A laboratory funnel is emptied by vacuum from below while its top stays covered. The cover has to keep falling dust out and still let air follow the liquid down.

Requirements:
- Fits a round rim of 82.6 mm outside and 80.4 mm inside diameter. The rim's outer band is 3.4 mm high, and the wall tapers inward below it.
- Passes 0.5 L/min of air with no noticeable pressure drop, in any position on the rim.
- Lifts off with one gloved hand, with less than 1 N.
- The liquid can be seen from above.
- Rises at most 15 mm above the rim, and is at most 100 mm across.
- Withstands radiation sterilising and splashes of aqueous liquid, at -20 to +50 °C.
- Quantity: 500,000 a year.

A loose cover meets the lifting limit by its weight alone, about 0.1 N, so there is no clip. It is injection moulded in clear medical polystyrene between two polished halves, with a top 1.2 mm thick.

Four pads hold the ceiling 0.4 mm above the rim. Air then passes between rim and skirt through π/4 x (83.3² - 82.6²), about 90 mm². At 0.5 L/min it moves at only 0.1 m/s. The pads belong to four ribs that centre the lid with 0.2 mm of play all round, so the gap can't close on one side.

The skirt hangs 4.9 mm below the rim, which keeps falling dust from the gap. It is drafted 3.5° for release and ends in a bead, 86.9 mm across. The gate sits at a domed pip on the raised outer ring, away from the clear middle. The middle has a dimple 1.5 mm deep.

CAD program (OpenSCAD, mm):

```openscad
// Lid, from the edge of its skirt (z = 0); the rim's top is at pad_z, 4.9 above it.

$fn = 180;

EPS = 0.01;
ARC_STEP = 7.5;  // degrees per segment of a profile's fillets

DRAFT = tan(1);
LEAD_IN = 0.5;
WALL = 1.2;
RIM_D = 82.6;
LID_D = 86.9;
LID_H = 7.4;
BEAD_H = 2.2;
LID_TOP_D = 85.4;
LID_BORE = 83.3;
LID_DRAFT = tan(3.5);
STACK_D = 84;
STACK_W = 1.6;
STACK_H = 0.9;
DIMPLE_D = 12;
DIMPLE_FLAT = 3;
DIMPLE_DEEP = 1.5;
DIMPLE_ROUND = 4;
PIP_D = 2.6;
PIP_H = 0.7;
PIP_ANGLE = -97.5;
LID_RIBS = 4;
LID_RIB_ANGLE = 65;
LID_RIB_W = 1.2;
LID_RIB_H = 3.8;
VENT_GAP = 0.4;
PAD_L = 2;
LID_PLAY = 0.2;
CEILING_Z = LID_H - STACK_H - WALL;

top_z = LID_H - STACK_H;
stack = STACK_D / 2;
rib = RIM_D / 2 + LID_PLAY;
rib_z = CEILING_Z - LID_RIB_H;
pad_z = CEILING_Z - VENT_GAP;
dimple = DIMPLE_D / 2;
flat = DIMPLE_FLAT / 2;
under = WALL / 6;

function xy(c) = [c[0], c[1]];
function unit(v) = v / norm(v);

// The arc of radius r that rounds corner p between its neighbours a and b
function fillet(a, p, b, r) =
    let (
        u = unit(a - p),
        v = unit(b - p),
        half = acos(u * v) / 2,
        centre = p + unit(u + v) * r / sin(half),
        from = p + u * r / tan(half) - centre,
        start = atan2(from[1], from[0]),
        sweep = -sign(cross(u, v)) * (180 - 2 * half),
        steps = max(2, ceil(abs(sweep) / ARC_STEP))
    )
    [for (i = [0 : steps])
        let (angle = start + sweep * i / steps)
        centre + r * [cos(angle), sin(angle)]];

// A closed profile through corners [x, y] or [x, y, fillet radius].
module half_section(corners) {
    n = len(corners);
    polygon([for (i = [0 : n - 1])
        let (c = corners[i])
        each len(c) > 2
            ? fillet(xy(corners[(i + n - 1) % n]), xy(c), xy(corners[(i + 1) % n]), c[2])
            : [c]]);
}

// Top with its dimple and stacking ring, skirt and bead
module shell() {
    rotate_extrude()
        half_section([
            [0, CEILING_Z - DIMPLE_DEEP],
            [flat + under, CEILING_Z - DIMPLE_DEEP, DIMPLE_ROUND + WALL],
            [dimple + under, CEILING_Z, DIMPLE_ROUND - WALL],
            [LID_BORE / 2, CEILING_Z, 0.3],
            [LID_BORE / 2 + CEILING_Z * LID_DRAFT, 0, 0.3],
            [LID_D / 2, 0],
            [LID_D / 2 - BEAD_H * DRAFT, BEAD_H, 0.3],
            [LID_TOP_D / 2 + (top_z - BEAD_H) * LID_DRAFT, BEAD_H],
            [LID_TOP_D / 2, top_z, 0.4],
            [stack + 0.1, top_z],
            [stack, LID_H],
            [stack - STACK_W, LID_H],
            [stack - STACK_W - 0.1, top_z, 0.4],
            [dimple, top_z, DIMPLE_ROUND],
            [flat, top_z - DIMPLE_DEEP, DIMPLE_ROUND],
            [0, top_z - DIMPLE_DEEP]
        ]);
}

// Centring ribs, each with a pad that holds the vent gap open
module ribs() {
    inside = LID_BORE / 2 + WALL / 2;
    for (i = [0 : LID_RIBS - 1])
        rotate([0, 0, LID_RIB_ANGLE + i * 360 / LID_RIBS])
            rotate([90, 0, 0])
                linear_extrude(height = LID_RIB_W, center = true)
                    half_section([
                        [rib - PAD_L - EPS, CEILING_Z + EPS],
                        [rib - PAD_L + VENT_GAP, pad_z],
                        [rib, pad_z],
                        [rib + LID_RIB_H * DRAFT, rib_z + LEAD_IN],
                        [inside, rib_z],
                        [inside, CEILING_Z + EPS]
                    ]);
}

// The gate's domed pip on the ring
module pip() {
    rotate([0, 0, PIP_ANGLE])
        translate([(STACK_D - STACK_W) / 2, 0, LID_H])
            rotate_extrude()
                half_section([
                    [0, -STACK_H],
                    [PIP_D / 2, -STACK_H],
                    [PIP_D / 2 - 0.1, PIP_H, 1],
                    [0, PIP_H]
                ]);
}

union() {
    shell();
    ribs();
    pip();
}
```
